A vacuum robot's brush roller spins at 1,200 rpm, and its idle end needs a support that lifts out by hand with the roller for cleaning. Hair creeps toward this end and must not reach the bearing.

Datum: the roller's axis at its end face, measured outward.

1. The roller ends in a 3 mm steel pin, 5.6 mm long. A ball bearing of 3 × 7 × 3 mm sits on it from 1.1 to 4.1 mm.
2. A ring groove in the roller's end face, open between radii of 3.1 and 5.6 mm, is 7.4 mm deep.
3. The part drops into a fixed U-shaped pocket that runs from 0.8 to 7.4 mm, with a round bottom of 8.1 mm radius. A removable guard closes the pocket 11.5 mm from the axis.
4. It must not turn with the bearing.

Make 50,000 a year.

The pocket suggests the outline: a half round of 8 mm radius with nearly straight sides, ending in a flat 11.45 mm from the axis. The guard lies over that flat with 0.05 mm to spare, which the draft opens to 0.12 mm at the outer end, so the cap can neither lift nor turn, yet comes out freely once the guard is off.

The bearing presses into a 6.96 mm bore. Behind it a narrower recess clears the pin, and a 1.2 mm wall closes the end.

Against hair, a thin lip round the bearing reaches 2.4 mm into the roller's groove without touching it. Hair would have to go in, round the lip and back out again.

Acetal is moulded for its low friction beside a turning part and its slight give round the press fit. The outer end is cored out between a 1.4 mm skin and the bearing's hub, so that no thick section sinks and distorts the bore.

CAD program (build123d, mm):

```python
"""Roller cap: z runs outward along the roller's axis, the roller's end face is at z = 76.2, and the guard lies toward +y."""

import math
from build123d import *

BELLY = 72  # height of the body
WALL = 2
DRAFT = 0.7
FLOOR = BELLY - WALL
ROLLER_Z = 58.5
TROUGH_X1 = 77
CAP_D = 16
CAP_END = 83.3
CAP_BEARING = (3, 7, 3)


def shape(*corners):
    """A polygon; a corner (x, y, r) is rounded."""
    with BuildSketch() as sketch:
        with BuildLine():
            Polyline(*[c[:2] for c in corners], close=True)
        make_face()
        for x, y, r in (c for c in corners if len(c) > 2 and c[2]):
            fillet(sketch.vertices().sort_by_distance((x, y, 0))[0], r)
    return sketch.face()


def grown(face, by):
    return Face(face.outer_wire().offset_2d(by))


def prism(face, z0, z1, draft=DRAFT):
    """The sketch stands at z0 and narrows toward z1 by the draft; a negative draft widens it."""
    way = 1 if z1 > z0 else -1
    solid = Solid.extrude(Pos(0, 0, z0) * face, (0, 0, z1 - z0))
    sides = [f for f in solid.faces() if abs(f.normal_at().Z) < 0.01]
    return solid.draft(sides, Plane((0, 0, z0), z_dir=(0, 0, way)), draft) if draft else solid


def turned(*points, at=(0, 0)):
    """A profile of (radius, z) revolved about z."""
    return Pos(*at) * Solid.revolve(Plane.XZ.location * shape(*points), 360, Axis.Z)


def post(x, y, z0, z1, d, draft=0):
    """A round that is d across at z0 and narrows toward z1 by the draft."""
    base, height = Plane((x, y, z0), z_dir=(0, 0, z1 - z0)), abs(z1 - z0)
    return Solid.make_cone(d / 2, d / 2 - height * math.tan(math.radians(draft)), height, base) if draft else Solid.make_cylinder(d / 2, height, base)


def hole(x, y, mouth, end, d, lead=0.3, draft=0):
    """A cored hole, d across at its end, with a lead-in at its mouth."""
    way, r = math.copysign(lead, end - mouth), d / 2 + abs(end - mouth) * math.tan(math.radians(draft))
    return turned((0, mouth), (r + lead, mouth), (r, mouth + way), (d / 2, end), (0, end), at=(x, y))


def put(*solids):
    add([s for item in solids for s in item.solids()])


def cut(*solids):
    add([s for item in solids for s in item.solids()], mode=Mode.SUBTRACT)


r, face, seat = CAP_D / 2, TROUGH_X1 + 0.3, TROUGH_X1 + 0.3 + CAP_BEARING[2]
outline = shape((-r, -r, r - 0.01), (r, -r, r - 0.01), (r + 0.2, FLOOR - ROLLER_Z - 0.05), (-r - 0.2, FLOOR - ROLLER_Z - 0.05))
with BuildPart() as cap:
    put(prism(outline, face, CAP_END), turned((3.8, face), (5.1, face), (5, face - 3.5), (3.9, face - 3.5)))
    cut(hole(0, 0, face, seat, CAP_BEARING[1] - 0.04), post(0, 0, seat, CAP_END - 1.2, CAP_BEARING[1] - 1.6),
        prism(grown(outline, -1.4), CAP_END, face + 1.5).cut(post(0, 0, CAP_END, face, CAP_BEARING[1] + 2.6, -1)))

result = cap.part
```
